Arms and science units of up to 14 kg bolt to the front of a rover, and are swapped between runs. This piece is the face they bolt to.

All positions are from its centre, x right and y forward:

- Payload screws: M6 threads at (±50, ±50), (±50, 0) and (0, ±50).
- Payload dowels: 6 mm holes at (35.4, 35.4) and (-35.4, -35.4).
- Nothing may stand above the face.
- Underneath is a 3 mm plate with a 118 mm opening. Four M6 screws, 70 mm from the centre on the x and y axes, join the two.
- Two sockets, 25 mm across, sit below at (±15, 12.6) and must stay within reach from above.
- Load 140 N. One a year; weight counts.

An M6 thread wants about its own diameter in depth, so the flange is 6.35 mm plate. It is laser-cut from 6061-T6; the grid, the dowel holes and the countersinks are then drilled in a jig, which keeps the pattern true, and the dowel holes are reamed to 6 H7.

The ring is 166 mm across. That leaves 6 mm of metal outside the 13.8 mm countersinks, which sink the four joining screws below the face. The 70 mm bore clears both sockets, whose far edges lie 32 mm from the centre.

The load is small, so most of the thickness serves only the threads. Eight round pockets, 34 mm wide, are milled from below between the holes and leave a 1.6 mm skin. The face above stays flat and closed, and a 4 mm rim remains outside them.

The model, in CadQuery:

```python
"""Payload flange. M6 on a 50 mm grid and two 6 H7 dowel holes, for the arm or the science unit. Nothing stands above its face."""

import cadquery as cq

THICK = 6.35
POCKET_FLOOR = 1.6
CLEAR = {3: 3.4, 4: 4.5, 5: 5.5, 6: 6.6, 8: 8.4, 10: 10.5}  # clearance holes
TURNTABLE_D = 166
PAYLOAD_GRID = 50
PAYLOAD_DOWEL_D = 6
FLANGE_POCKET_R = 17
COUNTERSINK_D = 13.8

flange = (
    cq.Workplane("XY")
    .circle(TURNTABLE_D / 2)
    .circle(70 / 2)
    .extrude(THICK)
    .faces(">Z")
    .workplane(origin=(0, 0, THICK))
    .polarArray(70, 0, 360, 4)
    .cskHole(CLEAR[6], COUNTERSINK_D, 90)
    .rarray(2 * PAYLOAD_GRID, 2 * PAYLOAD_GRID, 2, 2)
    .hole(6)
    .polarArray(PAYLOAD_GRID, 0, 360, 4)
    .hole(6)
    .polarArray(PAYLOAD_GRID, 45, 360, 2)
    .hole(PAYLOAD_DOWEL_D)
)

# in its underside
pockets = (
    cq.Workplane("XY")
    .polarArray(62, 22.5, 360, 8)
    .circle(FLANGE_POCKET_R)
    .extrude(THICK - POCKET_FLOOR)
)

result = flange.cut(pockets)
```
